Design the port-side support for the diesel in an aluminium rescue boat. It joins the inner face of a lengthwise girder, 350 mm from the centreline. Lengths run forward from the transom.

- Two rubber engine mounts stand on it with their feet at 340 mm above the keel. Each foot is 60 mm wide and has two M10 bolts, 308 mm from the centreline, at 1,637.5 and 1,757.5 mm, and at 2,117.5 and 2,237.5 mm.
- The steering actuator's bracket bolts to the same surface with M10 at 907.5 and 1,157.5 mm, also 308 mm out. The actuator pulls or pushes 5 kN along the boat, 188 mm inboard of those bolts.
- Each mount carries 75 kg, and five times its weight in a slam: 3.7 kN.
- A bulkhead stands at 2,600 mm.
- Nuts go on from below. Bilge water; 30 a year.

Everything bolts down on one level surface beside a girder, which is what an angle section gives. I saw it from 80 × 80 × 10 mm angle in 6061-T6, 1,820 mm long, from 780 mm to the bulkhead. Building it from plate would add a long weld for the same shape.

One leg lies level on top and the other hangs down the girder. The top is then flat right to the girder, and the 60 mm mount feet fit on it with 8 mm to spare inboard. Below, a nut has 24 mm to the hanging leg.

A slam of 3.7 kN acts 32 mm from that leg. Spread over about 180 mm of length it bends the 10 mm top to roughly 39 MPa, low enough for welded 6061.

The actuator's offset gives 940 N·m, so its two bolts, 250 mm apart, see about 4.5 kN each. All six holes are 11 mm and drilled in one jig.

CAD program (FreeCAD, mm):

```python
"""Engine bed port.

x runs inboard from the girder's face, y down from the top face (340 above the keel) and z forward from the bed's middle (1690 from the transom).
"""

import FreeCAD as App
import Part
from FreeCAD import Vector

THICK = 12
GASKET_SEATED = 2.5
POCKET_X = 350
POCKET_Y = 380
BULKHEAD_Y = 2600
BED_W = 80
BED_T = 10
BED_Y0 = 780
COUPLING_Z = -756
CARDAN_LENGTH = 378
PILOT_H = 2
ROD_PIN_Z = 150
ROD_LENGTH = 276
BALL_JOINT_LENGTH = 50
ACTUATOR_CLOSED = 300
ACTUATOR_STROKE = 130
MOUNT_X = 308
MOUNT_Y = (200, 680)
MOUNT_BOLTS = 120
WALL_Y = POCKET_Y - THICK
JET_Y = WALL_Y - GASKET_SEATED
ENGINE_Y = JET_Y - COUPLING_Z - PILOT_H + CARDAN_LENGTH
ROD_TO_JOINT = ROD_LENGTH - 16 + 12  # from the link pin to the face of the ball joint
ROD_TO_ACTUATOR = ROD_TO_JOINT + BALL_JOINT_LENGTH
ACTUATOR_Z = ROD_PIN_Z - ROD_TO_ACTUATOR - ACTUATOR_CLOSED - ACTUATOR_STROKE / 2
BRACKET_Y = JET_Y - ACTUATOR_Z
BED_BOLTS = [ENGINE_Y + y + s * MOUNT_BOLTS / 2 for y in MOUNT_Y for s in (-1, 1)]
BRACKET_BOLTS = [BRACKET_Y + 5, BRACKET_Y + 255]
XZ = App.Placement(Vector(0, 0, 0), App.Rotation(Vector(1, 0, 0), 90))


def bores(part, plane, points, d, depth):
    """Holes from a plane into the part at hand, against its normal."""
    tools = [Part.makeCylinder(d / 2, depth, Vector(x, y, -depth)) for x, y in points]
    return part.cut([tool.transformed(plane.toMatrix()) for tool in tools])


def bed(y0, y1, bolts=()):
    """An angle on the girder's inner face, drawn from its middle."""
    outline = [(0, 0), (BED_W, 0), (BED_W, BED_T), (BED_T, BED_T), (BED_T, BED_W), (0, BED_W), (0, 0)]
    profile = Part.makePolygon([Vector(x, y, (y0 - y1) / 2) for x, y in outline])
    angle = Part.Face(profile).extrude(Vector(0, 0, y1 - y0))
    if bolts:
        angle = bores(angle, XZ, [(POCKET_X - MOUNT_X, y - (y0 + y1) / 2) for y in bolts], 11, BED_T)
    return angle


result = bed(BED_Y0, BULKHEAD_Y, BRACKET_BOLTS + BED_BOLTS)
Part.show(result)
```
